An upright plate carries two rack heads in front and the electrics behind. x is from the middle, z above the bench. 150 a year.

- Uprights: M4, x ±208.6, z 205/315/410, heads flush in front.
- Heads, centred at x ±108, underside z 472: M6 ±77 and 4 mm pins ±96 from centre, z 489. Each weighs 72 N, 63 mm forward. Brackets: M4 ±66/±92, z 464.
- Head hoses and wires: ±89 and 0, z 478. Locks: ±54, z 487; rack sensors: ±65.5, z 484.5.
- Head caps: M4 from above, ±94, z 503.
- Front panels: M3, x ±44/±172, z 181/351/421/441; x ±209.5, z 181/351.
- Boards: M3, 152 x 112 about (-15, 290); 92 x 62 about (-150, 312).
- Supply: M4, x 113/163, z 236/464. Valves: x -102/-8; regulator: x 12/48; z 400.
- Earth: M4 (150, 210). Cable clip: M3, x 0, z 173/189.
- Rear cover: its sides reach round the plate, inner faces at x ±214.

This is a flat plate with many holes, so I laser cut the outline and openings from 8 mm 6061-T6, then drill and tap. Milling the whole outline would gain nothing.

The heads' pins are the exception, since they set where the racks stand. For each head one pin enters a reamed 4 mm hole and the other a milled slot that points at it, so the pins' spacing may scatter. A head's weight tips it about its lower edge: 72 x 63 / 17 = 267 N, shared by two M6 screws, even if the brackets carry nothing.

At 8 mm the upper edge has room for the caps' M4 threads, and M4 threads for supply and valves are two diameters long. Slots let hoses, locks and wires through behind each head. Six larger windows save about 0.7 kg.

The model, in build123d:

```python
"""Chassis plate. Lying with its front up: x is from the middle, y is the height above the bench, z = 0 is the back."""

from build123d import *

WIDTH = 432
HALF = WIDTH / 2
COVER_T = 2
COVER_PLAY = 0.4
INSIDE = HALF - COVER_T
HOUSING_HALF = INSIDE - COVER_PLAY
WALL_T = 2.5
TOP_Z = 503
STACKER_Z = 472
STACKER_X = (-WIDTH / 4, WIDTH / 4)
WALL_COLUMNS = (-172, -44, 44, 172)
WALL_BOLTS = [(x, z) for z in (181, 351) for x in (-209.5, *WALL_COLUMNS, 209.5)] + [(x, 421) for x in WALL_COLUMNS]
STRIP_BOLTS = [(x, 441) for x in WALL_COLUMNS]
CHASSIS_T, CHASSIS_Z = 8, 165
CHASSIS_Y = WALL_T + CHASSIS_T
SIDE_T = 10
SIDE_X = HOUSING_HALF - SIDE_T / 2
SIDE_ROWS = (205, 315, 410)  # screws of the chassis plate
THROAT_Y = -60.5  # the heads' middle, forward of the front panels' face
RACK_SEAT = (143, 93)
LOCKS = [(-54, 15), (54, 15)]
LOCK_D = 10
FINGER_WAY = (92, 105)
FRAME_BOLTS, FRAME_DOWELS = [(-77, 17), (77, 17)], [(-96, 17), (96, 17)]
BAY_U = (82, 96, 104.5)
CAP_BOLTS = [(u, y - THROAT_Y) for u in (-94, 94) for y in (WALL_T + CHASSIS_T / 2, 40)]
CORBEL_U = 79
CORBEL_BOLTS = [(-13, -8), (13, -8)]
EYES = [(0, FINGER_WAY[1] / 2, 6), *[(u, RACK_SEAT[1] / 2, 12.5) for u in (-65.5, 65.5)]]  # one plate sensor, two that look at the rack's foot
HOSE_Z = 6
LOOP_Z = 181
LOOP_BOLTS = [(0, -8), (0, 8)]
AXIS_BOARD = (100, 70)
MAIN_BOARD = (160, 120)
BOARD_INSET = 4
SUPPLY_AT = (138, 350)
STRAP_X = (-25, 25)
STRAP_ROWS = (-75, 75)
STRAP_EARS = (-114, 114)
SUPPLY_BOLTS, STRAP_BOLTS = ([(x, z) for x in STRAP_X for z in rows] for rows in (STRAP_ROWS, STRAP_EARS))
MAIN_AT = (-15, 290)
AXIS_AT = (-150, 312)
VALVES_AT = (-55, 400)
VALVE_BOLTS = [(-47, 0), (47, 0)]
REGULATOR_AT, REGULATOR_BOLTS = (30, 400), [(-18, 0), (18, 0)]
EARTH_AT = (150, 210)
PITCH = {2: 0.4, 2.5: 0.45, 3: 0.5, 4: 0.7, 5: 0.8, 6: 1, LOCK_D: 1}  # coarse, but for the locks' M10 x 1
CLEAR = {2: 2.4, 2.5: 2.9, 3: 3.4, 4: 4.5, 5: 5.5, 6: 6.6}
HEAD_D = {
    "ISO4762": {2: 3.8, 2.5: 4.5, 3: 5.5, 4: 7, 5: 8.5, 6: 10},
    "ISO10642": {3: 6.72, 4: 8.96, 5: 11.2, 6: 13.44},
    "ISO7046": {2.5: 4.7, 3: 6.3},
    "ISO7380": {2.5: 4.7, 3: 5.7, 4: 7.6, 5: 9.5},
    "ISO7045": {2.5: 5, 3: 5.6},
}
LEAD_IN = 0.3
SLOT_RUN = 1  # between the centres of a dowel slot's ends
UP = (0, 0, 1)
AFT = (0, 1, 0)


def facing(way, points):
    """Places at these points whose z points out of the work."""
    return [Location(Plane(point, z_dir=way)) for point in points]


def top(z, points):
    return facing(UP, [(x, y, z) for x, y in points])


def aft(y, points):
    return facing(AFT, [(x, y, z) for x, z in points])


def about(centre, points):
    return [(centre[0] + a, centre[1] + b) for a, b in points]


def corners_of(size):
    """A board's four screws."""
    return [(i * (size[0] / 2 - BOARD_INSET), j * (size[1] / 2 - BOARD_INSET)) for i in (-1, 1) for j in (-1, 1)]


def turned(profile):
    """The solid that (radius, z) points give about z."""
    return Solid.revolve(Face(Wire.make_polygon([(r, 0, z) for r, z in profile])), 360, Axis.Z)


def sink(places, steps):
    """Sinks a hole of (diameter, depth) points at each place of the piece in hand."""
    with Locations(*places):
        add(turned([(0, 0), *((d / 2, -depth) for d, depth in steps), (0, -steps[-1][1])]), mode=Mode.SUBTRACT)


def drill(places, d, depth):
    sink(places, [(d, 0), (d, depth)])


def tap(places, d, depth):
    """A blind thread, and its core hole three pitches deeper."""
    core = d - PITCH[d]
    sink(places, [(d, 0), (d, depth), (core, depth), (core, depth + 3 * PITCH[d])])


def countersink(places, d, depth, head="ISO10642"):
    mouth = HEAD_D[head][d]
    sink(places, [(mouth, 0), (CLEAR[d], (mouth - CLEAR[d]) / 2), (CLEAR[d], depth)])


def ream(places, d, depth, *beyond):
    """An H7 hole or seat with its lead-in; beyond: diameter and depth of a smaller hole under its shoulder."""
    sink(places, [(d + 2 * LEAD_IN, 0), (d, LEAD_IN), (d, depth), *([(beyond[0], depth), beyond] if beyond else [])])


def dowel_slot(place, other, d, depth):
    """H7 across, with its lead-in, for one dowel of a pair: it points at the other's hole, so that their distance may scatter."""
    with BuildPart(mode=Mode.PRIVATE) as slot:
        with BuildSketch():
            SlotCenterToCenter(SLOT_RUN, d)
        extrude(amount=-depth)
        with BuildSketch():
            SlotCenterToCenter(SLOT_RUN, d + 2 * LEAD_IN)
        extrude(amount=-LEAD_IN, taper=45)
    with Locations(Plane(place.position, x_dir=other.position - place.position, z_dir=place.z_axis.direction)):
        add(slot.part, mode=Mode.SUBTRACT)


def span(x0, x1, y0, y1, radius=0, mode=Mode.ADD):
    """A rectangle between these edges in the sketch in hand."""
    with Locations(((x0 + x1) / 2, (y0 + y1) / 2)):
        RectangleRounded(abs(x1 - x0), abs(y1 - y0), radius, mode=mode) if radius else Rectangle(abs(x1 - x0), abs(y1 - y0), mode=mode)


def stacker_points(points):
    """(u, z) from the middle of a rack head's underside, as x and height above the bench, for both heads."""
    return [(x + u, STACKER_Z + z) for x in STACKER_X for u, z in points]


CORBEL_HOLES = stacker_points([(s * CORBEL_U + u, z) for s in (-1, 1) for u, z in CORBEL_BOLTS])
BOARD_POSTS = about(MAIN_AT, corners_of(MAIN_BOARD)) + about(AXIS_AT, corners_of(AXIS_BOARD))

(lock_u, lock_z), (eye_u, _, _) = LOCKS[1], EYES[2]
with BuildPart() as chassis:
    with BuildSketch():
        span(-HOUSING_HALF, HOUSING_HALF, CHASSIS_Z, TOP_Z)
        for x0, x1, y0, y1 in ((-190, -105, 195, 270), (-90, 90, 198, 222), (-75, 45, 248, 332), (-190, -115, 365, 410), (100, 190, 295, 340), (100, 190, 362, 408)):
            span(x0, x1, y0, y1, 8, Mode.SUBTRACT)
        with Locations(*stacker_points([(s * (BAY_U[0] + BAY_U[1]) / 2, HOSE_Z) for s in (-1, 1)])):
            SlotOverall(BAY_U[1] - BAY_U[0] + 3, 10, mode=Mode.SUBTRACT)
        with Locations(*stacker_points([(0, EYES[0][2])])):
            Circle(4, mode=Mode.SUBTRACT)
        for x in STACKER_X:
            for s in (-1, 1):  # a lock and a rack sensor
                span(x + s * (lock_u - 8), x + s * (eye_u + 3.5), STACKER_Z + lock_z - 8, STACKER_Z + lock_z + 8, 4, Mode.SUBTRACT)
    extrude(amount=CHASSIS_T)
    drill(top(CHASSIS_T, WALL_BOLTS + STRIP_BOLTS + BOARD_POSTS + about((0, LOOP_Z), LOOP_BOLTS)), 3, CHASSIS_T)
    drill(top(CHASSIS_T, about(VALVES_AT, VALVE_BOLTS) + about(REGULATOR_AT, REGULATOR_BOLTS) + about(SUPPLY_AT, STRAP_BOLTS) + [EARTH_AT]), 4, CHASSIS_T)
    countersink(top(CHASSIS_T, [(s * SIDE_X, z) for s in (-1, 1) for z in SIDE_ROWS]), 4, CHASSIS_T)
    drill(top(CHASSIS_T, CORBEL_HOLES), CLEAR[4], CHASSIS_T)
    drill(top(CHASSIS_T, stacker_points(FRAME_BOLTS)), CLEAR[6], CHASSIS_T)
    for hole, slot in zip(*(top(CHASSIS_T, stacker_points([at])) for at in FRAME_DOWELS)):
        ream([hole], 4, CHASSIS_T)
        dowel_slot(slot, hole, 4, CHASSIS_T)
    tap(aft(TOP_Z, [(x + u, CHASSIS_T / 2) for x in STACKER_X for u, v in CAP_BOLTS if v + THROAT_Y < CHASSIS_Y]), 4, 7)

result = chassis.part
```
